Cables and casters under a round robot need hiding down to 14 mm above the floor, low enough to look closed and high enough for 10 mm sills. Two equal halves do this, front and rear; design one. It is screwed to three flat pads, 20 mm wide, 244.8 mm from the robot's axis, at the middle and 55° to either side, with M4 threads 33 mm up. The casters swing out to 243 mm from the axis. At each side, where the halves meet, the outer face of a 170 mm drive wheel runs 228 mm from the axis. The robot's skirt ends 47 mm above the floor, with its inside at least 259 mm from the axis. Shoes, mops and disinfectant reach the part. 600 a year.

Between the casters' sweep and the skirt there are only 16 mm, so the apron is a single thin skin: 2 mm ABS with an inner radius of 245 mm. It clears the casters by about 2 mm and gives under a shoe instead of cracking.

A strip 46 mm high is laser-cut flat with its five holes, then bent hot over a form. That needs no mould. It runs from 14 to 60 mm above the floor, so it overlaps the skirt's edge by 13 mm and nobody sees in between.

Each half covers 179.6°. The gap of about 1.7 mm where the halves meet leaves room for the plastic to grow: 770 mm of ABS lengthens by roughly 0.9 mm over 15 °C. The 5.5 mm holes allow the same at the M4 screws.

The ends are joined across the gaps. Held by the pads alone, each would run free for 149 mm past its last screw, and 1 N at its tip would bend it in by about 149³ / (3 × 2300 × 30.7) = 16 mm, with ABS at 2300 N/mm² and a section of 30.7 mm⁴. The drive wheel is only 17 mm behind the tip, and 80 mm from there the tyre's edge reaches 240 mm from the axis, 5 mm behind the top of the skin. So a mop could push a free end into the turning tyre. Behind each gap goes a curved stainless steel strip, 3 mm thick, 60 mm long and 40 mm high, from 17 to 57 mm above the floor, with an M4 thread for each half, 31.6 mm apart. The two strips are asked of the designer of the pads, and no apron is fitted without them. For them the skin has a further 5.5 mm hole 15 mm from each end, 33 mm above the floor. With M4 screws 6 mm long, strip and screws stay 12 mm clear of the tyre. The ends hold each other and can still grow: each moves by about 0.45 mm, and its hole gives 0.75 mm. A firm push where the tyre is nearest can still make the skin rub on it, as on the casters, but no free end is left for the tyre to catch.

The model, in FreeCAD:

```python
"""Apron."""

import math
import FreeCAD as App
import Part
from FreeCAD import Vector

APRON_Z, APRON_R, APRON_T = (14, 60), 247, 2
APRON_BEARINGS = (-55, 0, 55)
APRON_END_BEARINGS = (-86.3, 86.3)  # 15 mm from each end, for the steel strips that join the halves
APRON_SCREW_Z = 33


def spot(r, bearing, z):
    return Vector(r * math.sin(math.radians(bearing)), -r * math.cos(math.radians(bearing)), z)


def sector(r0, r1, first, last, z):
    """Part of a ring, from one bearing to another."""
    middle = (first + last) / 2
    outer = Part.Arc(spot(r1, first, z), spot(r1, middle, z), spot(r1, last, z))
    inner = Part.Arc(spot(r0, last, z), spot(r0, middle, z), spot(r0, first, z))
    return Part.Face(Part.Wire([
        outer.toShape(),
        Part.makeLine(spot(r1, last, z), spot(r0, last, z)),
        inner.toShape(),
        Part.makeLine(spot(r0, first, z), spot(r1, first, z)),
    ]))


def hole(d, bearing, depth=40):
    start = spot(APRON_R + 0.5, bearing, APRON_SCREW_Z)
    return Part.makeCylinder(d / 2, depth + 0.5, start, spot(-1, bearing, 0))


apron = sector(APRON_R - APRON_T, APRON_R, -89.8, 89.8, APRON_Z[0]).extrude(Vector(0, 0, APRON_Z[1] - APRON_Z[0]))
apron = apron.cut([hole(5.5, bearing) for bearing in APRON_BEARINGS + APRON_END_BEARINGS])

result = apron
Part.show(result)
```
